- Body of a small wheel-drive servo: motor and board below, gears above. Indoor use; 50,000 a year.
- X from the case's middle, Z from the servo's underside; axes at Y 0.
- Covers meet it at Z 5.9 (outline 40.8 x 20.1) and Z 26.7, where the top cover's hollow is 38.2 x 17.5 less a 1.95 radius round each screw. 2 mm screws pass at X ±17.9, Y ±7.6.
- Motor, from below: 17 x 19, X 9.15, face Z 22.3, boss 5 x 0.8, M1.6 threads at Y ±5.5. Pinion 3.54 across, to Z 26.1.
- Bearing 6 x 10 x 3: X -10.35, underside Z 27.6, inner ring fixed, 178 N.
- Bush, shank 3.54 x 1.5: X 0.75, flange seat Z 24.4.
- Fixed 1.5 pin: X 9.75, from Z 27.1. A 7.6 bore turns round it from Z 26.25 to 29.3.
- Wheel 14.46 across: X 0.75, Z 24.8 to 25.8.
- Wheels above it: 15.06 across, X 9.75, Z 26.25 to 27.45; 16.8 across, X -10.35, from Z 27.9.
- Board top Z 7.65. A 3.9 rotor is reached through the -X end at Z 14.65.

This moulding places the lower end of every shaft, so no gear distance is adjusted at assembly. PA6-GF30 is strong enough for the bearing post: 178 N acting 5.2 mm above the deck, on a section modulus of about 31 mm³, gives 30 MPa, and the moist material breaks at about 110 MPa.

A 1.6 mm deck splits the case. The motor bay and board bay open downward, with 0.9 mm between them at the seam. The gear tray opens upward, so core and cavity form nearly everything and only the rotor's hole needs a slide.

The 1.5 mm pin stands 0.6 mm from the motor's axis. A tower therefore bridges the pinion, with 0.25 mm over it and 0.75 mm of roof under the pin. It is cut back 0.25 mm clear of the 14.46 mm wheel, which opens the side where the teeth mesh.

The post is cored to keep its wall even and ribbed to the side walls. Eight crush ribs, 0.1 mm tight, grip the bearing without needing a precise moulded diameter.

The model, in CadQuery:

```python
"""Middle case."""

import cadquery as cq
import math

LENGTH = 40.8
WIDTH = 20.1
CORNER_R = 0.9
SEAM_BREAK = 0.15
DRAFT = 0.5
LOW_SEAM = 5.9
HIGH_SEAM = 26.7
WALL = 1.3
ROOM_FILLET, ROOT_FILLET = 0.4, 0.35
LIP_WALL, LIP_HEIGHT, LIP_PLAY = 0.8, 0.9, 0.05
LEAD_IN, SMALL_LEAD_IN, EDGE_BREAK = 0.3, 0.2, 0.15
SCREW_X, SCREW_Y = 17.9, 7.6
SCREW_HOLE_D, SCREW_BOSS_R = 2.3, 1.95
ADJUSTER_Z, ADJUSTER_HOLE_D = 14.65, 4.7
DECK_UNDER, DECK_TOP = 22.3, 23.9
PAD_R, PAD_TOP = 2.9, 24.4
PEDESTAL_R, POST_CORE_D, POST_CORE_TIP_D = 3.5, 4, 3
TOWER_R, TOWER_STEP, TOWER_NECK_R, TOWER_TOP, TOWER_GAP = 3.5, 27.6, 2.2, 29.2, 0.25
PINION_ROOM_D, PINION_ROOM_TOP = 4.2, 26.35
DIVIDER, BOARD_BAY_END = 0.9, 3
BOARD_RIB_X, BOARD_RIB_WIDTH, BOARD_RIB_PROUD = (-13.5, -3), 1.15, 0.8
# Gears: module, teeth, shift
MOTOR_PINION, FIRST_WHEEL = (0.3, 9, 0.4), (0.3, 47, -0.4)
SMALL_PINION, MIDDLE_WHEEL = (0.3, 11, 0.4), (0.3, 49, -0.4)
FINAL_PINION, OUTPUT_WHEEL = (0.6, 10, 0.4), (0.6, 26, 0)
FINAL_SPREAD = 0.3  # the last pair stands further apart, for its pinion's shift and its backlash, so that the output wheel's teeth keep their full thickness


def centre_distance(pinion, wheel):
    return pinion[0] * (pinion[1] + wheel[1]) / 2


def tip_d(gear):
    module, teeth, shift = gear
    return module * (teeth + 2 + 2 * shift)


OUTPUT_X = -10.35
CENTRE_X = OUTPUT_X + centre_distance(FINAL_PINION, OUTPUT_WHEEL) + FINAL_SPREAD
SECOND_X = CENTRE_X + centre_distance(SMALL_PINION, MIDDLE_WHEEL)
MOTOR_X = CENTRE_X + centre_distance(MOTOR_PINION, FIRST_WHEEL)
SECOND_PIN_D = 1.5
PIN_PRESS = 0.015
GEAR_PLAY = 0.1
BUSH_D = 3.5
BUSH_LENGTH = 1.5
SECOND_PIN_Z = 27.1
BEARING_BORE = 6
BEARING_WIDTH = 3
CRUSH_RIBS, CRUSH_RIB_R, CRUSH_PRESS, CRUSH_PLAY = 8, 0.5, 0.1, 0.06  # the moulded bearing seat grips by ribs
OUTPUT_Z = 27.6
MOTOR_BOSS_D = 5
MOTOR_BOSS_H = 0.8
MOTOR_SCREW_Y = 5.5
MOTOR_SCREW_HOLE_D = 1.8
MOTOR_SCREW_HEAD_D = 3.2
MOTOR_SCREW_Z = 23.6
TRIMMER_AXIS_H = 7
BOARD_TOP = ADJUSTER_Z - TRIMMER_AXIS_H
ROOM_X, ROOM_Y = LENGTH / 2 - WALL, WIDTH / 2 - WALL
SCREWS = [(i * SCREW_X, j * SCREW_Y) for i in (1, -1) for j in (-1, 1)]
MOTOR_SCREWS = [(MOTOR_X, j * MOTOR_SCREW_Y) for j in (-1, 1)]


def lean(height):
    """What the draft takes off a wall over this height."""
    return abs(height) * math.tan(math.radians(DRAFT))


END_WALL_X = -LENGTH / 2


def level(z):
    return cq.Workplane("XY", origin=(0, 0, z))


def case_outline(z):
    """The outside of the case, which is widest at the lower seam."""
    inset = lean(z - LOW_SEAM)
    outline = level(z).rect(LENGTH - 2 * inset, WIDTH - 2 * inset).val()
    return outline.fillet2D(CORNER_R - inset, outline.Vertices())


def room_end(path, side, inset, corner):
    """Draws one end of the room, round its two screw bosses, counterclockwise."""
    boss = SCREW_BOSS_R + inset
    x, y = ROOM_X - inset, ROOM_Y - inset
    boss_x, boss_y = SCREW_X - boss, SCREW_Y - boss
    # Each straight wall's end, and the end of the arc that follows it
    for (x1, y1), (x2, y2) in (
        ((boss_x - corner, -y), (boss_x, -y + corner)),
        ((boss_x, -SCREW_Y), (SCREW_X, -boss_y)),
        ((x - corner, -boss_y), (x, -boss_y + corner)),
        ((x, boss_y - corner), (x - corner, boss_y)),
        ((SCREW_X, boss_y), (boss_x, SCREW_Y)),
        ((boss_x, y - corner), (boss_x - corner, y)),
    ):
        path = path.lineTo(side * x1, side * y1).tangentArcPoint((side * x2, side * y2), relative=False)
    return path


def room_outline(z, inset=0.0, corner=ROOM_FILLET):
    """The inside of the case at a seam, between its four screw bosses."""
    start_x = SCREW_X - SCREW_BOSS_R - inset - corner
    path = level(z).moveTo(-start_x, -(ROOM_Y - inset))
    path = room_end(path, 1, inset, corner)
    return room_end(path, -1, inset, corner).close().val()


def drafted(lower, upper):
    """A block with straight walls between two level outlines."""
    return cq.Workplane(obj=cq.Solid.makeLoft([lower, upper], True))


def turned(*points):
    """A half section, as (diameter, height) points, revolved about Z."""
    return (
        cq.Workplane("XZ")
        .polyline([(d / 2, z) for d, z in points])
        .close()
        .revolve(360, (0, 0, 0), (0, 1, 0))
    )


def socket(d, depth, lead_in):
    """A blind seat with a chamfered mouth, from z = 0 upward."""
    return turned((0, 0), (d + 2 * lead_in, 0), (d, lead_in), (d, depth), (0, depth))


def crush_ribs(middle_r, height):
    """Round ribs with coned ends about Z, from z = 0 upward."""
    d = 2 * CRUSH_RIB_R
    rib = turned((0, 0), (d, 0), (d, height - 2 * LEAD_IN), (d - 2 * LEAD_IN, height), (0, height)).val()
    return cq.Workplane().polarArray(middle_r, 0, 360, CRUSH_RIBS).eachpoint(lambda loc: rib.moved(loc), True)


def pin_tower():
    """The tower that bridges the motor pinion and carries the second pin; it is cut back for the first wheel."""
    tower = level(DECK_TOP).center(SECOND_X, 0).circle(TOWER_R).extrude(TOWER_STEP - DECK_TOP, taper=DRAFT)
    neck = level(DECK_TOP).center(SECOND_X, 0).circle(TOWER_NECK_R).extrude(TOWER_TOP - DECK_TOP, taper=DRAFT)
    clear = tip_d(FIRST_WHEEL) / 2 + TOWER_GAP
    height = TOWER_TOP - DECK_TOP
    wheel_room = cq.Solid.makeCone(clear, clear + lean(height), height, cq.Vector(CENTRE_X, 0, DECK_TOP))
    return tower.union(neck).cut(wheel_room)


def motor_bay(z):
    """The outline of the motor bay, which is widest at the lower seam."""
    inset = lean(z - LOW_SEAM)
    r = ROOM_Y - inset
    path = room_end(level(z).moveTo(MOTOR_X, -r), 1, inset, ROOM_FILLET - inset)
    return path.lineTo(MOTOR_X, r).threePointArc((MOTOR_X - r, 0), (MOTOR_X, -r)).close().val()


def board_bay(z):
    """The outline of the board bay, which ends at the divider round the motor."""
    inset = lean(z - LOW_SEAM)
    corner = ROOM_FILLET - inset
    end_x, y = BOARD_BAY_END - inset, ROOM_Y - inset
    r = ROOM_Y + DIVIDER + inset
    # The fillet between the end wall and the divider
    fillet_dx = MOTOR_X - end_x + corner
    fillet_y = math.sqrt((r + corner) ** 2 - fillet_dx**2)
    touch_x = MOTOR_X - fillet_dx * r / (r + corner)
    touch_y = fillet_y * r / (r + corner)
    path = room_end(level(z).moveTo(end_x - corner, y), -1, inset, corner)
    return (
        path.lineTo(end_x - corner, -y)
        .tangentArcPoint((end_x, -y + corner), relative=False)
        .lineTo(end_x, -fillet_y)
        .tangentArcPoint((touch_x, -touch_y), relative=False)
        .threePointArc((MOTOR_X - r, 0), (touch_x, touch_y))
        .tangentArcPoint((end_x, fillet_y), relative=False)
        .lineTo(end_x, y - corner)
        .tangentArcPoint((end_x - corner, y), relative=False)
        .close()
        .val()
    )


def pinion_room():
    height = PINION_ROOM_TOP - DECK_UNDER
    r = PINION_ROOM_D / 2
    return cq.Solid.makeCone(r, r - 2 * lean(height), height, cq.Vector(MOTOR_X, 0, DECK_UNDER))


def adjuster_hole():
    r = ADJUSTER_HOLE_D / 2
    return cq.Solid.makeCone(
        r, r - 2 * lean(2 * WALL), 2 * WALL, cq.Vector(END_WALL_X, 0, ADJUSTER_Z), cq.Vector(1, 0, 0)
    )


post_top, lip_top = OUTPUT_Z + BEARING_WIDTH - GEAR_PLAY, HIGH_SEAM + LIP_HEIGHT
case = drafted(case_outline(LOW_SEAM), case_outline(HIGH_SEAM)).faces(">Z").edges().chamfer(SEAM_BREAK)

# The lip that locates the top cover, and the gear tray inside it
lip = (
    cq.Workplane(obj=room_outline(HIGH_SEAM, LIP_PLAY))
    .toPending()
    .extrude(LIP_HEIGHT)
    .faces(">Z")
    .edges()
    .chamfer(LEAD_IN)
)
tray_inset, tray_lean = LIP_PLAY + LIP_WALL, lean(lip_top - DECK_TOP)
tray = drafted(
    room_outline(DECK_TOP, tray_inset + tray_lean, ROOM_FILLET / 4 - tray_lean),
    room_outline(lip_top, tray_inset, ROOM_FILLET / 4),
)
case = case.union(lip).cut(tray)

# Bays for the motor and the board, with the ribs that the board lies against
for bay in (motor_bay, board_bay):
    case = case.cut(drafted(bay(LOW_SEAM), bay(DECK_UNDER)).faces(">Z").edges().fillet(ROOT_FILLET))
board_ribs = (
    level(DECK_UNDER)
    .pushPoints([(x, j * ROOM_Y) for x in BOARD_RIB_X for j in (-1, 1)])
    .rect(BOARD_RIB_WIDTH, 2 * (BOARD_RIB_PROUD + lean(DECK_UNDER - BOARD_TOP)))
    .extrude(BOARD_TOP - DECK_UNDER, taper=DRAFT)
)
case = case.union(board_ribs)

# The cored post of the lower bearing, ribbed to the walls
post_rib = level(DECK_TOP).center(OUTPUT_X, 0).rect(WALL, 2 * ROOM_Y).extrude(HIGH_SEAM - DECK_TOP, taper=DRAFT)
pedestal = level(DECK_TOP).center(OUTPUT_X, 0).circle(PEDESTAL_R).extrude(OUTPUT_Z - DECK_TOP, taper=2 * DRAFT)
post = (
    level(OUTPUT_Z)
    .center(OUTPUT_X, 0)
    .circle((BEARING_BORE - CRUSH_PLAY) / 2)
    .extrude(post_top - OUTPUT_Z)
    .faces(">Z")
    .edges()
    .chamfer(LEAD_IN)
)
ribs = crush_ribs((BEARING_BORE + CRUSH_PRESS) / 2 - CRUSH_RIB_R, post_top - LEAD_IN - OUTPUT_Z)
post_core = cq.Solid.makeCone(
    POST_CORE_D / 2, POST_CORE_TIP_D / 2, post_top - WALL - DECK_UNDER, cq.Vector(OUTPUT_X, 0, DECK_UNDER)
)
case = case.union(post_rib).union(pedestal).union(post)
case = case.union(ribs.translate((OUTPUT_X, 0, OUTPUT_Z))).cut(post_core)

# The pad of the centre bush, and the tower of the second pin
pad = level(DECK_TOP).center(CENTRE_X, 0).circle(PAD_R).extrude(PAD_TOP - DECK_TOP, taper=2 * DRAFT)
bush_seat = socket(BUSH_D, BUSH_LENGTH, SMALL_LEAD_IN).rotate((0, 0, 0), (1, 0, 0), 180)
pin_seat = socket(SECOND_PIN_D - PIN_PRESS, TOWER_TOP - SECOND_PIN_Z, EDGE_BREAK).rotate((0, 0, 0), (1, 0, 0), 180)
case = case.union(pad).union(pin_tower())
case = case.cut(bush_seat.translate((CENTRE_X, 0, PAD_TOP))).cut(pin_seat.translate((SECOND_X, 0, TOWER_TOP)))

# The motor's seat and screw holes, the case screws' holes and the adjuster's hole
motor_seat = socket(MOTOR_BOSS_D, MOTOR_BOSS_H + GEAR_PLAY, SMALL_LEAD_IN)
case = case.cut(motor_seat.translate((MOTOR_X, 0, DECK_UNDER))).cut(pinion_room())
case = case.cut(
    level(DECK_UNDER).pushPoints(MOTOR_SCREWS).circle(MOTOR_SCREW_HOLE_D / 2).extrude(DECK_TOP - DECK_UNDER)
)
for x, y in MOTOR_SCREWS:
    case = case.cut(
        cq.Solid.makeCone(
            MOTOR_SCREW_HEAD_D / 2 + EDGE_BREAK,
            MOTOR_SCREW_HEAD_D / 2 + SMALL_LEAD_IN,
            DECK_TOP - MOTOR_SCREW_Z,
            cq.Vector(x, y, MOTOR_SCREW_Z),
        )
    )
waist, reach = SCREW_HOLE_D / 2 - 0.05, (HIGH_SEAM - LOW_SEAM) / 2
mouth = waist + lean(reach)
screw_hole = turned(
    (0, LOW_SEAM), (2 * mouth, LOW_SEAM), (2 * waist, LOW_SEAM + reach), (2 * mouth, HIGH_SEAM), (0, HIGH_SEAM)
)
for x, y in SCREWS:
    case = case.cut(screw_hole.translate((x, y, 0)))
case = case.cut(adjuster_hole())

result = case
```
